- The left one of two driven wheels under a small toy. The pair sits in a turret that must swing round its upright axis when the toy meets a wall.
- The right wheel has a rubber tread and grips. This one must roll true, but slide easily sideways and round when the turret swings.
- Datum: the turret's upright axis, and the axle 8 mm above the floor.
- Axle: steel, its end 2 mm across and knurled, from 9.1 to 13.1 mm out. The wheel must turn with it.
- Room: a cavity 31 mm across round the upright axis. The wheel reaches the floor through a slot 15.2 mm long, from 8.95 to 13.45 mm out, in a plate 2.6 to 4.1 mm above the floor.
- Speed 285 rpm, hard floors. Load up to 18 N when a hand leans on the toy.
- 100,000 a year.

Low grip is the task here, so the tread is bare acetal, which slides on hard floors at a friction of about 0.2 and wears slowly. The wheel is moulded in one piece.

The axle's height fixes the diameter at 16 mm. The tread is 4 mm wide, which leaves play in the slot, and both its edges are rounded by 0.6 mm so that they do not catch when the wheel skids sideways.

A web of 1.5 mm joins the rim to the hub, and the rim is about 1.3 mm thick. These even sections keep the tread round as it cools.

The hub is 5 mm long with a blind bore of 1.95 mm, so the knurled end presses in and turns the wheel. Its floor is 1 mm thick. Pressing the wheel down until the axle meets that floor sets its place without a gauge. The longer hub points outward, above the slotted plate.

The part in CadQuery (millimetres):

```python
"""Skid wheel. On the left, without a tyre: it grips enough to keep the turret straight, and skids when the turret swings.

Drawn about the axle, which is z here: z = 0 is the wheel's inner face, 9.1 mm out from the turret's upright axis, and +z points outward.
"""

import math
import cadquery as cq

PRESS = 0.05
SHAFT_D = 2
BORE_FLOOR = 1  # of a blind bore: the shaft is pressed down onto it
WHEEL_D = 16
WHEEL_W = 4
WHEEL_HUB_L = 5


def turned(profile):
    """A polygon of (radius, z) revolved about z."""
    return cq.Workplane("XZ").polyline(profile).close().revolve(360, (0, 0), (0, 1))


def bore(d, depth):
    """With a lead-in at z = 0."""
    r, lead = d / 2, 0.2
    return turned([
        (0, 0),
        (r + 0.2, 0),
        (r + 0.2 - lead * math.tan(math.radians(44)), lead),
        (r, lead),
        (r, depth),
        (0, depth),
    ])


r = WHEEL_D / 2
wheel = (
    turned([(0, 0), (r, 0), (r, WHEEL_W), (r - 1.3, WHEEL_W), (r - 1.4, 1.5), (2.5, 1.5), (2.4, WHEEL_HUB_L), (0, WHEEL_HUB_L)])
    .edges(cq.selectors.RadiusNthSelector(-1))
    .fillet(0.6)
    .cut(bore(SHAFT_D - PRESS, WHEEL_HUB_L - BORE_FLOOR))
)

result = wheel
```
